Two of the four rotors on a 5-inch class racing quadcopter turn clockwise, seen from above. This is their propeller.

1. It gives 18 N of static thrust at 29,800 rpm, with 0.22 N m at the shaft.
2. It sits on a flat seat 11 mm across. A 5 mm shaft with an M5 thread stands 13 mm out of the seat, and a flanged lock nut 5 mm high clamps the propeller. The nut must engage fully.
3. The nearest part of the body is 68 mm from the axis, at blade height.
4. It strikes gates and ground often, and is then thrown away, so it must be tough and cheap.
5. We need 1,000 a year, and spares.

Speed loads this part more than thrust does. Each of the three blades weighs about 1.1 g, centred 31 mm out, and at 3,121 rad/s pulls with some 335 N. At the hub the blade's section is about 16 mm², which makes 21 MPa before bending. Polycarbonate yields near 62 MPa and takes knocks, and moulding makes it cheap enough to throw away.

The blade is 3 mm thick at the root and thins to 1.2 mm at the tip. The root is arched up into the line of the pull, to keep bending low, and a fillet leads it into the hub, highest in mid-chord. Edges are 0.9 mm thick and bevelled to a 0.4 mm land, so that the mould fills.

The disc is 128 mm across, about 4 mm short of the body. The 7 mm hub and the 5 mm nut leave 1 mm of thread showing. Six blind pockets thin the hub toward even walls.

CAD program (FreeCAD, mm):

```python
"""Propeller CW."""

import FreeCAD as App
import Part
from FreeCAD import Vector
from math import pi, radians, sin, sqrt, tan

BLADES, HUB_D, HUB_HEIGHT, HUB_BORE, HUB_DRAFT, BORE_DRAFT = 3, 13, 7, 5.1, 1, 0.6
BLADE_EDGE, BLADE_BEVEL, BLADE_LAND = 0.9, 0.35, 0.4  # edges and tips are thick enough to fill
HUB_POCKETS, HUB_POCKET_D, HUB_POCKET_R, HUB_POCKET_DEPTH = 6, 1.6, 4.4, 4.5
BLADE_ROWS = [  # radius; leading edge y, z; trailing edge y, z; thickness; camber
    (4.5, 3.8, 5.6, -3.6, 1.2, 3.0, 0.8),  # the root is arched up into the line of the blade's pull
    (8, 3.9, 5.9, -3.7, 1.1, 2.9, 0.7),
    (12, 5.1, 7.0, -4.5, 0.8, 2.4, 0.5),
    (18, 7.6, 7.9, -5.9, 0.6, 2.1, 0.7),
    (24, 8.6, 8.1, -6.3, 0.5, 1.9, 0.8),
    (32, 8.5, 7.4, -5.9, 0.5, 1.7, 0.8),
    (42, 7.5, 5.9, -5.1, 0.5, 1.6, 0.6),
    (52, 5.9, 4.1, -4.1, 0.5, 1.45, 0.4),
    (58, 4.3, 3.1, -3.5, 0.5, 1.35, 0.3),
    (62, 2.6, 2.3, -3.1, 0.5, 1.3, 0.2),
    (64, 0.6, 1.6, -2.9, 0.5, 1.2, 0.1),
]
ROOT_FILLET = [(-0.03, 0.45), (0.05, 0.32), (0.35, 0.16), (1, 0.03)]  # distance from the hub, and the fillet's height there at the blade's edges
FILLET_SWELL = 0.5  # it is higher by this share in mid-chord, where the root bears most


def camber_point(row, t, hand, lift=0.0):
    """A point of a blade's section at t (0 trailing edge, 1 leading edge), lift above its mean line."""
    r, lead_y, lead_z, trail_y, trail_z, _, camber = row
    return Vector(r, hand * (trail_y + (lead_y - trail_y) * t), trail_z + (lead_z - trail_z) * t + 4 * camber * t * (1 - t) + lift)


def spline(points, steps):
    """An edge through the points, at the given parameters."""
    curve = Part.BSplineCurve()
    curve.interpolate(Points=points, Parameters=steps)
    return curve.toShape()


def blade_section(row, hand, away=0, grow=0):
    """Upper and lower face, each bevelled to a narrow land at both edges. A section of the root's fillet is grown all round, and curves round the hub that far away."""
    def at(t, lift):
        x, y, z = camber_point(row, t, hand, lift) + Vector(0, hand * grow * (2 * t - 1), 0)
        r = HUB_D / 2 - z * tan(radians(HUB_DRAFT)) + away
        return Vector(sqrt(r**2 - y**2) if grow else x, y, z)

    steps = [k / 8 for k in range(9)]
    bevel, land = (BLADE_BEVEL + grow / 2) / (row[1] - row[3]), BLADE_LAND + grow
    half = [(BLADE_EDGE + (row[5] - BLADE_EDGE) * sin(pi * t**1.3)) / 2 + grow * (1 + FILLET_SWELL * sin(pi * t**0.7) ** 2) for t in steps]
    upper, lower = ([at(bevel + t * (1 - 2 * bevel), way * h) for t, h in zip(steps, half)] for way in (1, -1))
    lead = [upper[-1], *(at(1, way * land / 2) for way in (1, -1)), lower[-1]]
    trail = [lower[0], *(at(0, way * land / 2) for way in (-1, 1)), upper[0]]
    return Part.Wire([spline(upper, steps), *map(Part.makeLine, lead, lead[1:]), spline(lower[::-1], steps), *map(Part.makeLine, trail, trail[1:])])


def propeller(hand):
    """hand 1 turns anticlockwise, seen from above."""
    root = [blade_section(BLADE_ROWS[0], hand, away, grow) for away, grow in ROOT_FILLET]
    buried, *span = [blade_section(row, hand) for row in BLADE_ROWS]
    skin = [*Part.makeLoft([buried, root[0]], False, False, False, 8).Faces, *Part.makeLoft(root + span, False, False, False, 8).Faces]
    shell = Part.makeCompound([Part.Face(buried), *skin, Part.Face(span[-1])])
    shell.sewShape()
    blade = Part.Solid(shell.Shells[0])

    axis = Vector(0, 0, 1)
    hub = Part.makeCone(HUB_D / 2, HUB_D / 2 - HUB_HEIGHT * tan(radians(HUB_DRAFT)), HUB_HEIGHT)
    prop = hub.multiFuse([blade.rotated(Vector(), axis, k * 360 / BLADES) for k in range(BLADES)])

    # takes the M5 shaft
    bore = Part.makeCone(HUB_BORE / 2, HUB_BORE / 2 + HUB_HEIGHT * tan(radians(BORE_DRAFT)), HUB_HEIGHT)
    prop = prop.cut(bore)

    pocket = Part.makeCone(HUB_POCKET_D / 2 - 0.1, HUB_POCKET_D / 2, HUB_POCKET_DEPTH, Vector(HUB_POCKET_R, 0, HUB_HEIGHT - HUB_POCKET_DEPTH))
    for k in range(HUB_POCKETS):
        prop = prop.cut(pocket.rotated(Vector(), axis, (k + 0.5) * 360 / HUB_POCKETS))
    return prop


result = propeller(-1)
Part.show(result)
```
